Upper plate of a six-armed drone's hub. It clamps the arms and cools the motor controllers. Datum: hub axis, x along arm 1.

- Six arms, 12 mm wide, every 60°. M3 bolts from below at radii 62 (going on into a standoff) and 109 (ending in this plate). Stops on the arms meet its edge at radius 118.
- Load: 29 N up at radius 430 on each arm; in a hard landing, 39 N m at two opposite arms.
- Six controllers, 42 x 24 mm, midway between arms, radii 56 to 98. Each has a cable tie at radius 85 and needs air along its sides.
- Wall pegs, 3.7 mm: 97 out and ±44 across in each sector; at the front (-y) also 101, ±18.
- Dome: M3 screws at (±37, ±90), a 3.7 mm peg at (-35.5, -100.5), skirts from 108.5 out.
- Driver access to 5.7 mm screw heads below, at (±47, ±23).
- Grommets for 7 mm holes: (73, -20), (72, 11), (20, -70).
- In the middle, a round circuit board, 84 mm across, stands 11 mm above this plate. Its posts and leads come up from below.
- 40 a year.

The plate has to clamp and to conduct heat, so it is aluminium, 6061-T6, 2 mm thick. Everything in it is a flat outline, and laser cutting needs no tool for 40 a year. It is tumbled and anodised black.

The hexagon is 214 mm across its flats, inside the dome's skirts, and its corners are cut back to radius 118, where the arms' stops meet them. The holes at radius 109 are 4.2 mm, for clinch nuts, so each root bolt pulls metal against metal. Peg holes are 4 mm for 3.7 mm pegs.

An 84 mm opening in the middle lets the board's posts and leads through. Beside each controller I cut two slots, 17 x 7 mm, that start right at its long sides. Air rises through them, and the cable tie goes down one and up the other, round the 24 mm strip between them. The access holes are 7 mm, enough for the screw heads below.

The part in FreeCAD (millimetres):

```python
"""Top plate. The controllers' heat sink too: it leads their heat to the arms, in the rotors' wash."""

import math
import FreeCAD as App
import Part
from FreeCAD import Vector

CLEAR = 3.4
CLINCH_D = 4.2  # hole for a self-clinching nut or standoff
INNER_BOLT = 62
ROOT_BOLT = 109
PLATE = 2
HUB, HUB_TIP = 107, 118  # from the middle to a side, and to a cut corner
ARMS = range(0, 360, 60)
SECTORS = range(30, 390, 60)  # between the arms; 270 is the front
PEG_HOLE = 4
PEG = (97, 44)  # out and across, in a sector's own axes
RIM_SCREW = (90, 37)  # likewise
KEY = (100.5, -35.5)
WELL_R = 42
POST_ACCESS = 7
AIR_SLOT, AIR_SLOT_AT = (17, 7), 87.5  # on both sides of each controller
SOCKET_PEG = (101, 18)
USB_AT = 20
PAYLOAD_WAY, RADIO_WAY, USB_WAY = (73, -20), (72, 11), (USB_AT, -70)  # where leads cross the plates
WAY_D = 7
ESC = (42, 24, 9)
POST_AT = (47, 23)


def turned(angle, x, y=0):
    """A point of an arm's or a sector's own axes, in the hub's."""
    c, s = math.cos(math.radians(angle)), math.sin(math.radians(angle))
    return x * c - y * s, x * s + y * c


def corners(x, y):
    return [(i * x, j * y) for j in (-1, 1) for i in (-1, 1)]


RIM_SCREWS = [turned(a, RIM_SCREW[0], s * RIM_SCREW[1]) for a in (90, 270) for s in (-1, 1)]
PEGS = [turned(a, u, s * v) for a, (u, v) in [*[(a, PEG) for a in SECTORS], (270, SOCKET_PEG)] for s in (-1, 1)]
DOME_KEY = turned(270, *KEY)


def holes(diameter, points):
    """Cylinders to cut through the plate."""
    return [Part.makeCylinder(diameter / 2, PLATE, Vector(x, y, 0)) for x, y in points]


def air_slot(angle, across):
    """A slot to cut through the plate, lengthwise along a sector's own axis."""
    length, width = AIR_SLOT
    r = width / 2
    h = length / 2 - r

    def at(u, v):
        x, y = turned(angle, AIR_SLOT_AT + u, across + v)
        return Vector(x, y, 0)

    wire = Part.Wire([
        Part.LineSegment(at(-h, -r), at(h, -r)).toShape(),
        Part.Arc(at(h, -r), at(h + r, 0), at(h, r)).toShape(),
        Part.LineSegment(at(h, r), at(-h, r)).toShape(),
        Part.Arc(at(-h, r), at(-h - r, 0), at(-h, -r)).toShape(),
    ])
    return Part.Face(wire).extrude(Vector(0, 0, PLATE))


def hub_outline(root_hole):
    """What both hub plates share."""
    # half the width of a cut corner
    half = (HUB - HUB_TIP * math.cos(math.radians(30))) / math.sin(math.radians(30))
    points = [Vector(*turned(a, HUB_TIP, s * half), 0) for a in ARMS for s in (-1, 1)]
    body = Part.Face(Part.makePolygon(points + points[:1])).extrude(Vector(0, 0, PLATE))
    body = body.makeFillet(3, [e for e in body.Edges if e.BoundBox.ZLength > PLATE / 2])
    return body.cut(
        holes(CLEAR, [turned(a, INNER_BOLT) for a in ARMS])
        + holes(root_hole, [turned(a, ROOT_BOLT) for a in ARMS])
        + holes(PEG_HOLE, PEGS)
    )


outline = hub_outline(CLINCH_D)
cuts = holes(2 * WELL_R, [(0, 0)])
# air rises past each controller to the dome's vents
cuts += [air_slot(a, s * (ESC[1] + AIR_SLOT[1]) / 2) for a in SECTORS for s in (-1, 1)]
cuts += holes(CLEAR, RIM_SCREWS)
cuts += holes(PEG_HOLE, [DOME_KEY])
cuts += holes(POST_ACCESS, corners(*POST_AT))
cuts += holes(WAY_D, [PAYLOAD_WAY, RADIO_WAY, USB_WAY])
plate = outline.cut(cuts)

result = plate
Part.show(result)
```
